Behind a drone's camera sits a roll motor, bolted through a 3 mm metal bracket. Its screw heads and the wires leaving its shaft lie open to dust and knocks. They need a cover.

From the bracket's rear face, centred on the roll axis:
- The bracket is a disc of 29 mm there.
- The wires come through a 9 mm hole in its middle and leave to one side in a 4 mm slot, which is cut right through the bracket and runs out past the disc's edge. They lie within the bracket's thickness there.
- Four button heads, 4.7 mm across and 1.4 mm high, sit on a radius of 9.5 mm at 45 degrees.
- Two M2 threads go right through the bracket, 10.5 mm above and below the axis. The turning motor part lies directly behind them, so no screw may come out there.
- The screws are M2 x 6 cap heads, 3.8 mm across.
- The cover may reach 20 mm back and 34 mm across.
- It only carries itself. Up to 40 °C, dry; 150 a year.

Nothing loads this cover, and 150 a year doesn't pay for a mould, so it is printed in PA12: a round cup with 1.5 mm walls, 29 mm across like the disc it stands on and 16.5 mm deep. A 32 mm collar runs round it near the foot, and the closed end has a 2 mm rounded edge.

The screws need the most care. Each runs in a 7 mm post with a 4.4 mm well, and its head seats 3.8 mm above the bracket (`M2_SEAT`). A 6 mm screw then enters the 3 mm bracket by 2.2 mm. A seat at 3.2 mm would fill nearly all the thread but stop the screw only 0.2 mm short of the motor. That is too little: the screw may be 0.24 mm over length and the printed seat 0.3 mm low, and then it would come out against the motor. From 3.8 mm it enters by 2.74 mm at most, and 2.2 mm of thread is still ample for a cover that only carries itself. The posts pass the motor's button heads with almost 2 mm to spare. The rest of the cup is open space for the wires, which leave through the bracket's slot, under the cup's foot.

CAD program (OpenSCAD, mm):

```openscad
// Tail cap. z = 0 is the bracket's rear face; +z points back, +x up.

$fn = 96;
eps = 0.01;

CLEAR_M2 = 2.4;
M2_SEAT = 3.8;  // keeps the tip of an M2 x 6 screw inside the 3 mm bracket, off the motor
TAIL_D = 29;
TAIL_L = 16.5;
TAIL_FLANGE_D = 32;
TAIL_FLANGE_Z = [2, 4];
TAIL_SCREW_Z = 10.5;
WALL = 1.5;
FILLET = 2;
POST_D = 7;
HEAD_D = 4.4;

TAIL_SCREWS = [for (s = [-1, 1]) [s * TAIL_SCREW_Z, 0]];

r = TAIL_D / 2;
low = TAIL_FLANGE_Z[0];
high = TAIL_FLANGE_Z[1];

// Drills down from the top face.
module drill(places, d, depth) {
    for (p = places)
        translate([p[0], p[1], TAIL_L - depth])
            cylinder(d = d, h = depth + eps);
}

module posts(places, d, height) {
    for (p = places)
        translate(p)
            cylinder(d = d, h = height);
}

module shell() {
    rotate_extrude()
        polygon(concat(
            [
                [r - WALL, 0], [r, 0], [r, low],
                [TAIL_FLANGE_D / 2, low], [TAIL_FLANGE_D / 2, high], [r, high]
            ],
            [for (i = [0:24]) let (a = i * 90 / 24)
                [r - FILLET + FILLET * cos(a), TAIL_L - FILLET + FILLET * sin(a)]],
            [[0, TAIL_L], [0, TAIL_L - WALL], [r - WALL, TAIL_L - WALL]]
        ));
}

difference() {
    union() {
        shell();
        posts(TAIL_SCREWS, POST_D, TAIL_L - 1);
    }
    drill(TAIL_SCREWS, CLEAR_M2, TAIL_L + eps);
    drill(TAIL_SCREWS, HEAD_D, TAIL_L - M2_SEAT);
}
```
